We need the back and sides of an outdoor electrical cabinet on a vehicle, 20 a year. In mm: heights from the ground, widths from the centre, depths from the rear face.

Floor and roof panels, ±870 wide, leave heights 963 to 2,497. They end at depth 250; only their front lips, between widths ±779, reach depth 256. Door seals land at depth 256, on a band from ±783 to ±797 that must be flat. Each door hangs on four hinges at width 819, with M5 screws at heights 1,116, 1,521, 1,926 and 2,331, and 14 above each.

Four M8 bolts hold the back to the frame at height 1,020, widths ±250 and ±600. Ribbed sheets and a cover bow are welded behind it, and four bosses for a 45 kg equipment plate inside. A grommet for a 16 mm hole sits in the back, 815 left, height 1,900. Three 22 mm push buttons go in the left side, height 1,245, depths 75, 130 and 185.

Back, sides and front returns are folded from one sheet, so the upright corners have no seams that could leak. DC01 at 2 mm folds cleanly, and the sheets and bow welded behind stiffen the large back. Laser and press brake suit 20 a year.

The folded sheet is 1,740 mm wide, 1,534 mm high and 256 mm deep, so its returns lie in the plane of the door seals. Each return is 90 mm wide and ends at ±780 mm, just inside the seal's band. It also gives the hinges a flat seat outside the seal.

The folded sheet alone wouldn't make the cabinet rainproof: beside their lips, floor and roof end 4 mm behind the returns. That leaves four slots of 4 x 88 mm, too wide to close with weld alone, and the upper two would let rain in. So a steel strip of 6 x 3 mm, 90 mm long, closes each slot. It is laid on the return's edge once floor and roof are in place, and welded tight all round. Its front weld and outer corner are ground flush, which keeps the seal's band flat. Over the strips, the shell is 1,540 mm high.

A 2 mm sheet holds no useful thread, so the sixteen hinge screws get self-clinching nuts in 6.4 mm holes. Four 9 mm holes in the back take the M8 bolts. The buttons have 22.3 mm holes, and the grommet one of 16 mm.

The model, in CadQuery:

```python
"""Cabinet shell. The origin is the middle of the rear face, 1,730 above the ground; x points left, y up and z forward."""

import cadquery as cq

DECK_FRONT = 1545
GROMMET_HOLE = 16
SKIN_T = 3
CAB_FRONT = 1801
CAB_Y = 870
CAB_Z = 960
CAB_TOP = 2500
CAB_T = 2
CAB_RETURN = 90
HINGE_AT = (1822, 856)
HINGE_ZS = (1110, 1515, 1920, 2325)
CAB_BUTTON_XS, CAB_BUTTON_Z = (1620, 1675, 1730), 1245
CAB_BOLT_YS = (-600, -250, 250, 600)
CAB_BOLT_Z = 1020
FESTOON_Y = 815
FESTOON_Z = 1900
SIDES = (1, -1)
CLINCH = {4: (5.4, 7.9, 2), 5: (6.4, 8.7, 2)}  # self-clinching nuts: hole, body and height


def holes(d, spots, depth, plane="XY", offset=0):
    return cq.Workplane(plane).workplane(offset=offset).pushPoints(spots).circle(d / 2).extrude(depth)


CAB_DEPTH, CAB_H, CAB_MID = CAB_FRONT - DECK_FRONT, CAB_TOP - CAB_Z - 2 * SKIN_T, (CAB_TOP + CAB_Z) / 2
HINGE_FOOT = [(-37, 6), (-37, 20)]
STRIP = (CAB_RETURN, SKIN_T, 2 * SKIN_T)  # long, high and deep; closes the slot between a return and the floor or roof

t, high = CAB_T, CAB_H / 2

# Folded sheet: rear, two sides and two front returns, with bends of inner radius t
inside = (
    cq.Workplane("XY", origin=(0, 0, t))
    .box(2 * (CAB_Y - t), CAB_H, CAB_DEPTH - 2 * t, centered=(True, True, False))
    .edges("|Y")
    .fillet(t)
)
opening = cq.Workplane("XY", origin=(0, 0, CAB_DEPTH - 2 * t)).rect(2 * (CAB_Y - CAB_RETURN), CAB_H).extrude(2 * t)
part = (
    cq.Workplane("XY")
    .box(2 * CAB_Y, CAB_H, CAB_DEPTH, centered=(True, True, False))
    .edges("|Y")
    .fillet(2 * t)
    .cut(inside)
    .cut(opening)
)

part = (
    part
    .cut(holes(9, [(y, CAB_BOLT_Z - CAB_MID) for y in CAB_BOLT_YS], t))
    .cut(holes(GROMMET_HOLE, [(FESTOON_Y, FESTOON_Z - CAB_MID)], t))
    .cut(holes(CLINCH[5][0], [(s * (HINGE_AT[1] + y), z + up - CAB_MID) for s in SIDES for z in HINGE_ZS for y, up in HINGE_FOOT], t, offset=CAB_DEPTH - t))
    .cut(holes(22.3, [(CAB_BUTTON_Z - CAB_MID, x - DECK_FRONT) for x in CAB_BUTTON_XS], t, "YZ", CAB_Y - t))
)

# Welded on after floor and roof, then ground flush in front and at the outer corner
strips = (
    cq.Workplane("XY", origin=(0, 0, CAB_DEPTH - STRIP[2]))
    .rarray(2 * CAB_Y - STRIP[0], CAB_H + STRIP[1], 2, 2)
    .rect(STRIP[0], STRIP[1])
    .extrude(STRIP[2])
)

result = part.union(strips)
```
